Once a year the owner of a wall safe opens this lid, on the inside of the door, to change four AA cells. Taking the battery box's centre on the cover's face as datum (x to the right, y up, in mm), it must go over a rim 78.4 × 41.6 and over cells and screw heads that stand 3.9 high; the 1.52 thick cover offers a notch 11 wide at x 16, open from y −25.2 to the rim, and a flush M3 thread at (−16,30), while a round cap of 15 mm stands at (−22,44). It should take little of the safe's room and come off with one screw; 2,000 a year.

One screw is enough if the opposite edge hooks behind the cover. The lid is moulded in ABS, 82 × 50 mm and 6 high, with 1.5 mm walls that leave 4.5 mm inside, 0.6 above the cells.

At the lower edge a toe 10 mm wide goes through the notch and reaches 2 mm behind the sheet, with 0.4 mm of play in depth. The owner puts it in and slides the lid down 2.3 mm. The toe's foot lies outside the lid's outline, so two mould halves form it without a slide.

At the top an ear, 2.2 mm thick, reaches out to the thread and has a 3.4 mm hole. It stays about 3 mm clear of the round cap. A small lug on the left edge gives a finger hold. The walls draft by 2 degrees, inside and out.

CAD program (OpenSCAD, mm):

```openscad
// Battery lid.

$fn = 96;

LID = [82, 50];
LID_H = 6;
LID_EAR = [-16, 30];
WALL = 1.5;
TOE_X = 16;
TOE_W = 10;
TOE_L = 2.2;
TOE_Z = -1.9;

eps = 0.01;

// Drafted block with corner radius r at z = 0 and top edges rounded by f;
// its walls run on below z = 0 by the given depth.
module drafted_block(size, r, h, f, taper = 2, below = 0) {
    steps = $fn / 4;
    cx = r - (h - f) * tan(taper) - f / cos(taper);
    hull()
        for (x = [-1, 1], y = [-1, 1])
            translate([x * (size[0] / 2 - r), y * (size[1] / 2 - r), 0])
                rotate_extrude()
                    polygon(concat(
                        [[0, -below], [r + below * tan(taper), -below]],
                        [for (i = [0 : steps])
                            let (a = taper + (90 - taper) * i / steps)
                            [cx + f * cos(a), h - f + f * sin(a)]],
                        [[0, h]]
                    ));
}

// Round holes through a sheet.
module pierce(places, d, t) {
    difference() {
        children();
        for (p = places)
            translate([p[0], p[1], -eps])
                cylinder(d = d, h = t + 2 * eps);
    }
}

module ear() {
    linear_extrude(2.2)
        hull()
            for (y = [-8, 0])
                translate([LID_EAR[0], LID_EAR[1] + y])
                    circle(d = 9);
}

// finger lug
module lug() {
    translate([-LID[0] / 2, 0, 0])
        linear_extrude(2.2)
            offset(r = 1.5)
                square([5 - 2 * 1.5, 8 - 2 * 1.5], center = true);
}

module cavity() {
    drafted_block([for (size = LID) size - 2 * WALL], 1, LID_H - WALL, 0.5,
                  below = eps);
}

// Leg with the inner corner above the toe rounded
module leg(r = 0.4) {
    steps = $fn / 4;
    translate([TOE_X, -LID[1] / 2, TOE_Z])
        rotate([90, 0, 90])
            linear_extrude(TOE_W, center = true)
                polygon(concat(
                    [[-r, -eps], [WALL, -eps],
                     [WALL, -TOE_Z + eps], [0, -TOE_Z + eps]],
                    [for (i = [0 : steps])
                        let (a = -90 * i / steps)
                        [-r + r * cos(a), r + r * sin(a)]]
                ));
}

module toe() {
    size = [TOE_W, WALL + TOE_L];
    inset = WALL * tan(3);
    translate([TOE_X, (WALL - TOE_L - LID[1]) / 2, TOE_Z])
        mirror([0, 0, 1])
            linear_extrude(WALL, scale = [for (s = size) (s - 2 * inset) / s])
                square(size, center = true);
}

module lid() {
    pierce([LID_EAR], 3.4, LID_H)
        difference() {
            union() {
                drafted_block(LID, 2.5, LID_H, 1);
                ear();
                lug();
            }
            cavity();
        }
    leg();
    toe();
}

lid();
```
